On top of a robotic mower, a small lid covers the controls. It swings on two of these parts, one at each side, fixed under the top panel.

Measured from the midpoint between two panel bosses, on their downward faces:
- Bosses: 6 mm across, 5.7 mm to either side, with holes for 2.9 mm screws.
- Lid arm: 4 mm thick, its middle 8 mm outboard, with a 5.3 mm eye. The eye's axis runs midway between the bosses, level with their faces.
- Motion: 95 degrees, by hand.
- Load: someone may pick the mower up by the open lid. At 95 degrees the lid's arms stop under the panel's edge, 16 mm ahead of the eye's axis, and the mower's 87 N hangs nose down, with its line about 80 mm from that axis. The edge then presses each arm down with 87 x 80 / 16 / 2 = 218 N. The hand's pull takes up some 35 N of this, so about 180 N is left here, downward.
- Outdoors and wet. It must go in after the lid's arms are through the panel.

The eye's axis lies level with the bosses' faces, so the peg has to run between the bosses. At 4.98 mm it fits the 5.4 mm gap, and the 5.3 mm eye turns freely on it.

Peg and pad are one moulding in glass-filled PA6. The pad is 3.2 mm thick and lies against both bosses, with a 3.3 mm hole for each screw. The peg stands 6.5 mm out of the pad, enough to pass right through the 4 mm arm. The part slides sideways into the eye and is then screwed up from below.

With 180 N at the arm's middle, 2.5 mm from the pad, the peg sees 180 x 2.5 / 12.1 = 37 MPa, well under the 100 MPa or so that this material bears when moist. The same load prises the pad off about the bosses' inboard edge, 3 mm from the screws and 11 mm from the arm, so each screw is pulled with 180 x 11 / 3 / 2 = 330 N. Whether the threads in the panel's bosses hold that is still open, and needs a pull test before the part is made. The mould parts through the peg's axis, so the round needs no slide.

The model, in FreeCAD:

```python
"""Hinge pin. Screwed under the panel."""

import math
import FreeCAD as App
import Part
from FreeCAD import Vector

SMALL_CLEAR = 3.3
HINGE_Y = 36
HINGE_PIN, HINGE_SCREW, HINGE_PAD, HINGE_PAD_Y = 5.0, 5.7, 3.2, 28


def lean(height, draft):
    return abs(height) * math.tan(math.radians(draft))


def outline(x, y, radius, z=0.0, grow=0.0):
    """A rounded rectangle from -x, -y to x, y, moved outward by grow."""
    cx, cy, r = x - radius, y - radius, radius + grow
    bends = []
    for px, py, middle in ((-cx, cy, 135), (cx, cy, 45), (cx, -cy, -45), (-cx, -cy, -135)):
        angles = [math.radians(middle + turn) for turn in (45, 0, -45)]
        bends.append([Vector(px + r * math.cos(a), py + r * math.sin(a), z) for a in angles])
    edges = []
    for bend, following in zip(bends, bends[1:] + bends[:1]):
        edges.append(Part.Arc(*bend).toShape())
        edges.append(Part.LineSegment(bend[2], following[0]).toShape())
    return Part.Wire(edges)


def rod(start, end, d):
    way = end - start
    return Part.makeCylinder(d / 2, way.Length, start, way)


def post(x, y, z0, z1, d):
    return rod(Vector(x, y, z0), Vector(x, y, z1), d)


reach, half = HINGE_Y - HINGE_PAD_Y, HINGE_SCREW + 3
pad = Part.makeLoft([outline(half, reach - 3.5, 3, z, -lean(z, 1)) for z in (-HINGE_PAD, 0)], True, True)
pin = pad.translated(Vector(0, 1, 0))
pin = pin.fuse(rod(Vector(0, -3, 0), Vector(0, reach + 4, 0), HINGE_PIN - 0.02)).removeSplitter()
pin = pin.cut([post(x, 0, -5, 5, SMALL_CLEAR) for x in (-HINGE_SCREW, HINGE_SCREW)])

result = pin
Part.show(result)
```
